A robot vacuum's laser scanner looks out through a slot in the bumper. This part closes off the robot's inside around the scanner, so that nothing blocks the beam and dirt stays out.

Datum: robot's centre on the floor, nose toward -y, z up, mm.
- Scanner cover: 41 diameter at (0, -126), rising from z 60 to 77; beam at z 66.5.
- Free view needed: 109 degrees to each side of straight ahead.
- Bumper slot: z 62 to 71. The bumper's inner face, R171, moves back 4 when hit. Two posts in the slot, at (±64, -158), reach in to R170.15 and move with it.
- Upper housing above: underside at z 80.4, with fixing points at (±58, -95) and (±118, -74), faces at z 77.4. Its rim hangs to z 74, with an inner radius of 162.8.
- Circuit board below, with its top at z 60.1 behind the scanner.
- Side brush's gear case below: cover's top at z 59.2, with screw heads up to z 61 at (-43, -138), (-105, -120) and (-88, -92). The head of a mounting screw at (-44, -112) reaches z 59.6.
- Wheel housings below: each has a rest at z 60.4 under the outer fixing point.
- Seen from outside through the slot.
- 60,000 a year.

The beam needs a flat floor below it and a wall behind it, and both can be one ABS moulding, parted under the floor.

The floor is a 1.6 mm shelf from z 60.4 to 62, so its top is level with the slot's lower edge. A 43 mm hole leaves 1 mm round the scanner's cover. In front the shelf ends at y -165, which still leaves 2 mm when the bumper is pushed in, and 1.15 mm at the slot's posts.

A plain shelf wouldn't fit over the side brush's gear case: three screw heads there reach 0.6 mm above its underside. So the shelf has a blind pocket over each, 6.4 mm wide and 1.1 mm deep, which leaves 0.5 mm above the head. Over the pockets the floor rises 0.5 mm, which keeps it 1 mm thick there and still 4 mm under the beam. Elsewhere there is 1.2 mm between the case's cover and the shelf, and 0.8 mm over the head of the case's mounting screw.

The wall is about 2 mm thick at its foot, tapers to 1.5 mm for the mould and runs up to the housing. It wraps behind the scanner and then spreads as a V that falls back 19.5 degrees on each side, which gives the 109 degrees of view. It also stiffens the thin shelf.

Four pillars rise to the housing's fixing points and take screws from above. All stand behind the wall, so none casts a shadow in the scan. Small ears widen the shelf under them.

The model, in OpenSCAD:

```openscad
// Scan deck.

$fn = 96;

NOSE_SHIFT = 4;  // the chassis stands back from the bumper by its stroke
DECK_Z = 80.4;
SLOT_Z = 62;
SCAN_Y = -126;
SHELF_Z = 60.4;
PILOT = 2.3;
SHELF_SCREWS = [for (s = [1, -1], p = [[58, -95], [118, -74]]) [s * p[0], p[1]]];
SHELF_SEAT = 77.4;
BRUSH_CASE_HEADS = [[-43, -138], [-105, -120], [-88, -92]];  // screw heads under the shelf, up to z 61

NOSE_R = 169.5;
WALL_R = 162;
WALL_DRAFT = 0.6;
V_RISE = 71 / 200;  // how fast the V runs back to either side
eps = 0.01;

// A round of diameter d at z0 that runs to z1, narrowing by draft; over lengthens it behind z0.
module peg(d, z0, z1, draft = 0, over = 0) {
    high = abs(z1 - z0);
    translate([0, 0, z0])
        rotate([z1 < z0 ? 180 : 0, 0, 0])
            translate([0, 0, -over])
                cylinder(h = high + over, r1 = d / 2 + over * tan(draft), r2 = d / 2 - high * tan(draft));
}

module holes(d, places, z0, z1, draft = 0, over = eps) {
    for (p = places)
        translate(p) peg(d, z0, z1, draft, over);
}

// Pilot holes in posts.
module pilots(places, top, d = PILOT, depth = 9.5) {
    holes(d + 0.1, places, top + 1, top - depth, 0.52);
}

// What the scanner overlooks: the nose, ahead of a V that wraps behind it.
// levels lists [z, inset] from the bottom up, the inset square to the sides.
module scan_field(grow, levels) {
    low = levels[0][0];
    high = levels[len(levels) - 1][0];
    stretch = sqrt(1 + V_RISE * V_RISE);

    for (side = [0, 1])
        mirror([side, 0, 0])
            multmatrix([[1, 0, 0, 0], [V_RISE, 1, 0, 0], [0, 0, 1, 0], [0, 0, 0, 1]])
                translate([-1, 0, 0])
                    rotate([90, 0, 90])
                        linear_extrude(201)
                            polygon(concat(
                                [[-200, low]],
                                [for (l = levels) [SCAN_Y + 2 + grow - l[1] * stretch, l[0]]],
                                [[-200, high]]));

    translate([0, SCAN_Y, 0])
        rotate_extrude($fn = 192)
            polygon(concat(
                [[0, low]],
                [for (l = levels) [23 + grow - l[1], l[0]]],
                [[0, high]]));
}

// The floor and the wall along the back of the scan field.
module shell() {
    lean = (DECK_Z + 1 - SLOT_Z) * tan(WALL_DRAFT);
    difference() {
        intersection() {
            scan_field(2, [[SHELF_Z - 1, 0], [SLOT_Z, 0], [DECK_Z + 1, lean]]);
            union() {
                translate([0, NOSE_SHIFT, 0])
                    peg(2 * (NOSE_R - 0.5), SHELF_Z, SLOT_Z, $fn = 720);
                peg(2 * WALL_R, SLOT_Z, DECK_Z, WALL_DRAFT, eps, $fn = 720);
            }
        }
        scan_field(0, [[SLOT_Z, 0], [DECK_Z + 1, -lean]]);
    }
}

module deck() {
    difference() {
        union() {
            shell();

            for (p = SHELF_SCREWS)
                hull()
                    for (y = [0, -4])
                        translate([p[0], p[1] + y, 0]) peg(7, SHELF_Z, SLOT_Z);
            holes(6.4, SHELF_SCREWS, SLOT_Z, SHELF_SEAT, 0.7);

            // the floor rises over the pockets
            intersection() {
                scan_field(1, [[SHELF_Z, 0], [DECK_Z, 0]]);
                holes(8.4, BRUSH_CASE_HEADS, SLOT_Z, SLOT_Z + 0.5);
            }
        }

        // blind pockets for the screw heads
        holes(6.4, BRUSH_CASE_HEADS, SHELF_Z, SHELF_Z + 1.1, 1);

        translate([0, SCAN_Y, 0])
            peg(43, SHELF_Z - eps, SLOT_Z + eps, $fn = 192);
        pilots(SHELF_SCREWS, SHELF_SEAT, depth = 14.5);
        holes(7, [for (s = [1, -1]) [s * 112, -104]], SLOT_Z, SLOT_Z - 0.8, 20);
    }
}

deck();
```
